Behind a scrubbing robot, this blade wipes the last water off the floor over a path at least 700 mm wide, at up to 1.4 m/s, in alkaline cleaner and some grease. It lies on the back of a V-shaped beam; from the middle of that face at the beam's foot, the face is straight for 20 mm to each side, then sweeps 17.6 degrees forward as far as 345 mm out, with 4 mm pegs 14 mm up at 70, 210 and 330 mm to each side. A strap presses the blade on from 5 mm below the foot upward, under a flange 32 mm up, and in work the foot rides 19 mm above the floor. Yearly need is 1,000, plus spares, and the maker can't cast liquid resins.

As a wearing part, the blade should be cheap to cut and quick to change. It is a plain strip of 3 mm NBR, which stands grease and cleaner, cut on a steel-rule die about 840 mm long. It takes the beam's V when strapped on.

It hangs 22 mm below the beam's foot, so the floor presses it up by 3 mm. The 17 mm free below the strap then trail at about 35 degrees, since 17 × cos 35° = 14 mm, the strap's height above the floor.

Holes of 4.2 mm drop over the pegs and hold the strip while the strap goes on. They are symmetrical, so the strip can be turned end for end to wipe with the other corner of its lower edge.

The ends run 58 mm past the beam. The program draws them bent about 30 degrees further forward there, 774 mm wide in all, but nothing holds a flat strip in that bend: strapped on, the ends run straight on and bring the width to about 803 mm. Nothing backs them there, so folding has to be tested.

The part in FreeCAD (millimetres):

```python
"""Rear blade, in its place on the beam: x points right, y forward and z up, and the middle of the beam's back face at its foot is at (0, -295, 46)."""

import math
import FreeCAD as App
import Part
from FreeCAD import Vector

BEAM_BACK = [(20, -295), (345, -192)]
BLADE = 3
BLADE_Z = (24, 72)
BLADE_TIP = (385, -151)
UP, FORE = Vector(0, 0, 1), Vector(0, 1, 0)
SIDES = (-1, 1)


def outline(points):
    """A face through corners (point,) or (point, radius)."""
    corners = []
    for i, (corner, *radius) in enumerate(points):
        if not radius:
            corners.append([corner])
            continue
        r = radius[0]
        back = (points[i - 1][0] - corner).normalize()
        ahead = (points[(i + 1) % len(points)][0] - corner).normalize()
        half = back.getAngle(ahead) / 2
        reach = r / math.tan(half)
        middle = corner + (back + ahead).normalize() * (r / math.sin(half) - r)
        corners.append([corner + back * reach, middle, corner + ahead * reach])
    edges = []
    for corner, following in zip(corners, corners[1:] + corners[:1]):
        if len(corner) == 3:
            edges.append(Part.Arc(*corner).toShape())
        edges.append(Part.LineSegment(corner[-1], following[0]).toShape())
    return Part.Face(Part.Wire(edges))


def band(path, t, radius):
    """The section of a bent sheet: t thick on the left of the path, with one inner radius at every bend."""
    points = [Vector(x, y, 0) for x, y in path]
    ways = [(b - a).normalize() for a, b in zip(points, points[1:])]
    lefts = [Vector(-w.y, w.x, 0) for w in ways]
    near, far = [(points[0],)], [(points[0] + lefts[0] * t,)]
    for p, a, b, m, n in zip(points[1:], ways, ways[1:], lefts, lefts[1:]):
        q, to_left = p + (m + n) * (t / (1 + m.dot(n))), a.cross(b).z > 0
        near.append((p, radius + t * to_left))
        far.append((q, radius + t * (not to_left)))
    return outline(near + [(points[-1],), (points[-1] + lefts[-1] * t,)] + far[::-1])


def on_arm(line, x):
    """The place at x on an arm of the beam's back or front face, its y axis pointing ahead, square to that arm."""
    (x0, y0), (x1, y1) = line
    slope = math.atan2(y1 - y0, x1 - x0)
    turn = App.Rotation(UP, math.copysign(math.degrees(slope), x))
    return App.Placement(Vector(x, y0 + (abs(x) - x0) * math.tan(slope), 0), turn)


def whole(line):
    """Both arms of a line, from right to left."""
    return [*line[::-1], *((-x, y) for x, y in line)]


BLADE_PEGS = [on_arm(BEAM_BACK, s * x) for s in SIDES for x in (70, 210, 330)]

bend = on_arm(BEAM_BACK, BEAM_BACK[1][0] + 3).Base
path = whole([BEAM_BACK[0], (bend.x, bend.y), BLADE_TIP])
section = band(path, BLADE, 9)
section.translate(Vector(0, 0, BLADE_Z[0]))
blade = section.extrude(Vector(0, 0, BLADE_Z[1] - BLADE_Z[0]))

holes = [
    Part.makeCylinder(4.2 / 2, BLADE + 1, place.multVec(Vector(0, -BLADE - 0.5, 60)), place.Rotation.multVec(FORE))
    for place in BLADE_PEGS
]
blade = blade.cut(holes)

corners = [e for e in blade.Edges if abs(e.Length - BLADE) < 0.01 and abs(e.CenterOfMass.x) > BLADE_TIP[0]]
blade = blade.makeFillet(5, corners)

result = blade
Part.show(result)
```
